The headshell carries the cartridge at the end of a tonearm. Datum: the connector plug's flange face, on the arm's axis; forward and up are positive.

- Plug spigot: 5.96 mm diameter, 6 mm long, with four wires leaving its front. The shell must be set upright on it and locked.
- Cartridge: 17 mm wide at its flange, held by two M2.5 screws from above, 12.7 mm apart, nominally 36.6 mm forward. It must slide 3 mm each way and turn 2°.
- A 1.2 mm finger strip is clamped between shell and cartridge, whose top is at +2.3 mm. The strip leaves on one side, 4 mm wide, 45.5 mm forward, and moves with the cartridge.
- A hand may pull 10 N sideways on the strip.
- The stylus should be easy to see. Low mass matters.
- 3,000 a year.

Low mass and a thin, open shape point to die-cast aluminium, A380, painted.

The shell is an upturned tray, 54 × 21 mm, with a 2 mm roof and walls of 1.7 mm that thin toward their edges with the draft. Inside it is 17.6 mm wide, which clears the cartridge's flange. The sides are 11 mm deep at the rear, where the plug needs a boss, and slope to 5 mm at the front to show the stylus.

Two slots, 2.8 mm wide, let the cartridge slide and turn. One side wall has an 11 mm opening, which gives the 4 mm finger strip 3.5 mm each way. Fifteen 2.8 mm holes take about half a gram off the roof. The rear row has none in the middle: a hole there, over the boss, would leave only 0.5 mm of metal above the plug bore, where the set screw presses the spigot. With the roof whole there are 2.5 mm.

Without draft, the holes, the slots and the side opening would grip the die. They have 2° and widen downward, like the tray's inside, with the widths given here kept at the narrow end; through the 2 mm roof that adds 0.14 mm at the wide end.

The plug bore is reamed to 6 mm after casting, and a hole tapped M2.5 from below takes a set screw that locks the shell upright. A 10 N pull makes 455 N·mm at the plug, a peak bearing pressure of about 6 × 455/(6² × 6) = 13 MPa.

The part in FreeCAD (millimetres):

```python
"""Headshell. The origin is on the arm's axis at the plug's flange face; forward is -y and up is +z."""

from math import radians, tan
import FreeCAD as App
import Part
from FreeCAD import Vector

DRAFT = 1.5
HOLE_DRAFT = 2  # holes, slots and side opening
PLUG_SPIGOT = 6
PLUG_DEEP, PLUG_BOSS, PLUG_SCREW = 6, 9, 2.5
SHELL_W, SHELL_L, SHELL_TOP, SHELL_T, SHELL_WALL, SHELL_H = 21, 54, 5.5, 2, 1.7, (11, 5)
HALF_INCH, SCREW_Y, VENT_D, VENT_PITCH = 12.7, -36.6, 2.8, 6  # half-inch cartridge mount
# no vent over the plug bore, where the set screw presses the spigot
VENTS = [(k * HALF_INCH / 2, -3.8 - row * VENT_PITCH) for k in (-1, 0, 1) for row in range(4) if k or row]
VENTS += [(0, -29.6), (0, -41.6), (-HALF_INCH / 2, -49.6), (HALF_INCH / 2, -49.6)]
CARTRIDGE_SCREWS = [(k * HALF_INCH / 2, SCREW_Y) for k in (-1, 1)]
FINGER_W = 4
FINGER_Y = -45.5


def outline(centres, r, z):
    """A closed wire of equal arcs about the centres, counterclockwise from +x, joined by lines."""
    step = 360 / len(centres)
    arcs = [
        Part.makeCircle(r, Vector(x, y, z), Vector(0, 0, 1), i * step, (i + 1) * step)
        for i, (x, y) in enumerate(centres)
    ]
    edges = []
    for arc, following in zip(arcs, arcs[1:] + arcs[:1]):
        edges += [arc, Part.makeLine(arc.Vertexes[-1].Point, following.Vertexes[0].Point)]
    return Part.Wire(edges)


def tub(w, l, r, y, top, h, taper):
    """A rounded block that hangs down from its top and narrows by its taper."""
    inset = h * tan(radians(taper))
    dx, dy = w / 2 - r, l / 2 - r
    corners = [(dx, y + dy), (-dx, y + dy), (-dx, y - dy), (dx, y - dy)]
    return Part.makeLoft([outline(corners, r - inset, top - h), outline(corners, r, top)], True, True)


def side_prism(points, x, length):
    """A (y, z) polygon extruded along +x from x."""
    wire = Part.makePolygon([Vector(x, y, z) for y, z in points + points[:1]])
    return Part.Face(wire).extrude(Vector(length, 0, 0))


under = SHELL_TOP - SHELL_T
low = SHELL_TOP - SHELL_H[0]

shell = tub(SHELL_W, SHELL_L, 2.5, -SHELL_L / 2, SHELL_TOP, SHELL_H[0], 1)
shell = shell.cut(
    tub(
        SHELL_W - 2 * SHELL_WALL,
        SHELL_L - 2 * SHELL_WALL - 0.5,
        1,
        -SHELL_L / 2 - 0.25,
        under,
        SHELL_H[0],
        -2.5,
    )
)

skirt = side_prism(
    [(-8, low), (-SHELL_L, SHELL_TOP - SHELL_H[1]), (-SHELL_L, low)],
    -SHELL_W,
    2 * SHELL_W,
)
shell = shell.cut(skirt)

# lets the cartridge slide 3 each way; widens downward
half = (FINGER_W + 7) / 2
half_low = half + (under - low) * tan(radians(HOLE_DRAFT))
finger = side_prism(
    [
        (FINGER_Y - half, under),
        (FINGER_Y + half, under),
        (FINGER_Y + half_low, low),
        (FINGER_Y - half_low, low),
    ],
    SHELL_W / 4,
    SHELL_W * 3 / 4,
)
shell = shell.cut(finger)

# boss for the plug
flare = 2 * (under - low) * tan(radians(DRAFT))
sections = []
for grow, z in [(0, low), (flare, under)]:
    w, l = PLUG_BOSS - 0.5 + grow, PLUG_DEEP - 1 + grow
    corner = Vector(-w / 2, -PLUG_DEEP / 2 - 0.5 - l / 2, z)
    sections.append(Part.makePlane(w, l, corner).OuterWire)
boss = Part.makeLoft(sections, True, True)
shell = shell.fuse(boss).removeSplitter()

# vents and slots are VENT_D wide at the top and widen downward
wide = VENT_D + 2 * SHELL_T * tan(radians(HOLE_DRAFT))
for x, y in VENTS:
    vent = Part.makeCone(wide / 2, VENT_D / 2, SHELL_T, Vector(x, y, under))
    shell = shell.cut(vent)
for x, y in CARTRIDGE_SCREWS:
    ends = [(x, y + 1 + VENT_PITCH), (x, y + 1 - VENT_PITCH)]
    slot = Part.makeLoft(
        [outline(ends, wide / 2, under), outline(ends, VENT_D / 2, SHELL_TOP)], True, True
    )
    shell = shell.cut(slot)

spigot = Part.makeCylinder(PLUG_SPIGOT / 2, PLUG_DEEP + 1, Vector(0, 0, 0), Vector(0, -1, 0))
screw = Part.makeCylinder(PLUG_SCREW / 2, -low, Vector(0, -PLUG_DEEP / 2, low))
shell = shell.cut(spigot).cut(screw)

result = shell.removeSplitter()
Part.show(result)
```
